This is the planet gear of a compact 8:1 stage in a wearable hip drive. Three run in each drive, two drives in each product: 600 gears a year.

It meshes with two gears of module 0.6 and 20° pressure angle:
- a sun with 12 teeth and profile shift +0.3, at a centre distance of 14.4 mm;
- a fixed ring with 84 internal teeth, profile shift −0.3 and 49 mm tip diameter.

It turns on a 5 mm pin through a bought drawn-cup needle bearing, 9 mm outside and 9 mm long, which is pressed into the gear and needs an N7 seat. Steel shims on either side leave 10.2 mm of axial room.

At peak, each mesh carries 486 N and the bearing 972 N. Sun and ring load opposite flanks, so every tooth bends both ways. The gear turns on its pin at up to about 370 rpm, in grease. In assembly the sun is pushed in axially, out of sight.

Ring and sun fix the tooth count: (84 − 12) / 2 = 36. A shift of −0.3 balances the sun's +0.3 and keeps the 14.4 mm centre distance. The tip diameter is 22.44 mm, which leaves 0.15 mm to the roots of both mates. The teeth are 0.04 mm thinner than nominal, for backlash.

A width of 10 mm leaves 0.1 mm to each shim. With 9.2 mm in contact at the tips and a form factor near 2.7, the root stress is 486 / (9.2 × 0.6) × 2.7, about 240 MPa, and it reverses. That calls for a hard flank over a tough core, so the gear is turned and hobbed in 16MnCr5, then given a thin case.

Hardening moves the bore, so bore and faces are ground afterwards. The bore is 8.987 to 8.996 mm, within 9 N7, because a drawn cup takes its roundness from its seat.

Chamfers of 0.4 mm on the tooth ends help the sun find its way in.

CAD program (build123d, mm):

```python
"""Planet."""

from math import acos, cos, degrees, pi, radians, sin, tan
from build123d import *

MODULE, PRESSURE_ANGLE, BACKLASH = 0.6, 20, 0.04
PLANET_TEETH = 36
SHIFT = 0.3  # plus on the sun, minus on planets and ring
PLANET_TIP = MODULE * (PLANET_TEETH / 2 + 1 - SHIFT)
PLANET_W = 10
PLANET_LEAD = 0.4
NEEDLE_OD = 9  # outside diameter, once pressed in
PLANET_BORE = NEEDLE_OD - 0.01


def polar(r, angle):
    return (r * cos(radians(angle)), r * sin(radians(angle)))


def chamfered(profile):
    """The corners (r, z) of a turned profile, where (r, z, c) is broken by c."""
    out = []
    for k, corner in enumerate(profile):
        here = Vector(corner[:2])
        ends = [here + (Vector(profile[j % len(profile)][:2]) - here).normalized() * corner[2] for j in (k - 1, k + 1)] if len(corner) > 2 else [here]
        out += [(p.X, p.Y) for p in ends]
    return out


def section(profile):
    return Plane.XZ * Face(Wire.make_polygon(chamfered(profile)))


def flank_points(teeth, shift, root, tip, thinner, count=3):
    """Radius and half angle along an involute tooth, from root to tip."""
    angle = radians(PRESSURE_ANGLE)
    base = MODULE * teeth / 2 * cos(angle)
    involute = lambda a: tan(a) - a
    half = lambda r: degrees((pi / 2 + 2 * shift * tan(angle) - thinner / MODULE) / teeth + involute(angle) - involute(acos(min(base / r, 1))))
    start = max(root, base)
    return [(r, half(r)) for r in [root] * (root < base) + [start + (tip - start) * k / (count - 1) for k in range(count)]]


def gear_face(teeth, flank):
    edges = []
    for k in range(teeth):
        middle = 360 * k / teeth
        up, down = ([polar(r, middle + way * a) for r, a in flank] for way in (-1, 1))
        for run in (up, down):
            edges += [Edge.make_three_point_arc(*run[-3:])] + [Edge.make_line(*run[:2])] * (len(run) > 3)
        edges.append(Edge.make_three_point_arc(up[-1], polar(flank[-1][0], middle), down[-1]))
        edges.append(Edge.make_three_point_arc(down[0], polar(flank[0][0], middle + 180 / teeth), polar(flank[0][0], middle + 360 / teeth - flank[0][1])))
    return Face(Wire(edges))


PLANET_PROFILE = [(PLANET_BORE / 2, 0, 0.3), (PLANET_TIP + 1, 0, 1 + PLANET_LEAD), (PLANET_TIP + 1, PLANET_W, 1 + PLANET_LEAD), (PLANET_BORE / 2, PLANET_W, 0.3)]

with BuildPart() as planet:
    extrude(gear_face(PLANET_TEETH, flank_points(PLANET_TEETH, -SHIFT, PLANET_TIP - 2.25 * MODULE, PLANET_TIP, BACKLASH)), PLANET_W, dir=(0, 0, 1))
    revolve(section(PLANET_PROFILE), Axis.Z, mode=Mode.INTERSECT)

result = planet.part
```
